A toy rover tips forward when it lifts a load, so this prop folds out by hand from between two pods 14 mm apart and puts a 6 mm steel ball on the floor, 40.5 mm from the pivot, with up to 3 N on it. It pivots in 3.25 mm seats in both pods, with a rubber ring of 1 mm cord round the pivot in each side gap as a brake; after 151° of swing it points forward, 19.5° below level, and must stop there against a level face at pivot height that reaches from 6.1 to 11.3 mm ahead of the pivot. The rover is used on indoor floors, and 50,000 props are needed a year.

The ball's 3 N acts 38 mm ahead of the pivot, so the stop takes about 3 × 38 / 11 ≈ 10 N. That is light work for moulded ABS.

The body is 12.4 mm wide between the pods. This leaves 0.8 mm a side, which squeezes the 1 mm rings enough to brake the swing. Pins of 3 mm reach 1.7 mm into the pods. A wedge beside the pivot is cut at 19.5°, so its face lies flat on the stop when the prop is out.

The far end is a fork with arms 5 mm apart. Each arm has a 3.35 mm hole into which the ball bulges, so the ball snaps in and can still roll. Two slides form these holes; the rest parts through the pins.

The bar is 4 mm thick and slotted. Where 4.4 mm of width remains, the stress is 3 × 24 / (4.4 × 4² / 6) ≈ 6 MPa.

The part in build123d (millimetres):

```python
"""Strut. Folds out from between the pods to prop the body under a load; the floor then presses its heel against the stop. Its fork holds a steel ball. Drawn from its pivot, pointing level to the rear (+y) with z up; swung out, it lies the other way up."""

import math
from build123d import *

DRAFT = 1
POD_INNER = 7
STRUT_LONG = 40.5
STRUT_THICK = 4
STRUT_STOWED = -9.5
STRUT_SWING = 151
STRUT_PIN = 3
STRUT_HEEL = 11.2
BALL_SEAT = 3.35
RING_GAP = 0.8


def polar(centre, radius, angle):
    return centre[0] + radius * math.cos(math.radians(angle)), centre[1] + radius * math.sin(math.radians(angle))


def disc(d, *centres):
    with BuildSketch() as sketch:
        with Locations(*(centres or [(0, 0)])):
            Circle(d / 2)
    return sketch.sketch


def outline(*points, r=0):
    turns_left = sum(a[0] * b[1] - b[0] * a[1] for a, b in zip(points, points[1:] + points[:1])) > 0
    with BuildSketch() as sketch:
        Polygon(*(points if turns_left else points[::-1]), align=None)
        if r:
            fillet(sketch.vertices(), r)
    return sketch.sketch


def slab(x0, x1, y0, y1, r=0):
    return outline((x0, y0), (x1, y0), (x1, y1), (x0, y1), r=r)


def prism(sketch, start, end, draft=DRAFT, level=None):
    """The sketch drawn out from height start to end. It has its own size at level, and narrows toward end by the draft."""
    neutral = Plane((0, 0, start if level is None else level), z_dir=(0, 0, end - start))
    solids = [Solid.extrude(Pos(0, 0, start) * face, (0, 0, end - start)) for face in sketch.faces()]
    if draft:
        solids = [s.draft([f for f in s.faces() if abs(f.normal_at().Z) < 0.5], neutral, draft) for s in solids]
    return Part(solids)


def across(sketch, x0, x1):
    """A sketch of the side plane, drawn out along x."""
    return Plane.YZ.location * prism(sketch, x0, x1, 0)


half, gap = POD_INNER - RING_GAP, 2.5
heel = outline((0, 0), polar((0, 0), STRUT_HEEL, STRUT_SWING - STRUT_STOWED - 180), (STRUT_HEEL + 5, 0))
with BuildPart() as strut:
    add(across(slab(0, STRUT_LONG, -STRUT_THICK / 2, STRUT_THICK / 2) + disc(STRUT_THICK + 1.2, (0, 0), (STRUT_LONG, 0)) + heel, -half, half))
    plan = outline((-half, -3), (half, -3), (half, 2), (5, 4), (5, 27), (half, 30), (4.6, 36), (4.6, 44), (-4.6, 44), (-4.6, 36), (-half, 30), (-5, 27), (-5, 4), (-half, 2))
    rungs = [slab(x - 0.6, x + 0.6, y, y + 5) for x in (3.3, -3.3) for y in (14.6, 20.8)]
    add(prism(plan - slab(-1.6, 1.6, 5, 26, r=1) - slab(-gap, gap, 31, 46, r=1) - rungs, -5, 3, 0), mode=Mode.INTERSECT)
    add(across(disc(STRUT_PIN), -POD_INNER - 1.7, POD_INNER + 1.7))
    add(across(disc(BALL_SEAT, (STRUT_LONG, 0)), -half, half), mode=Mode.SUBTRACT)

result = strut.part
```
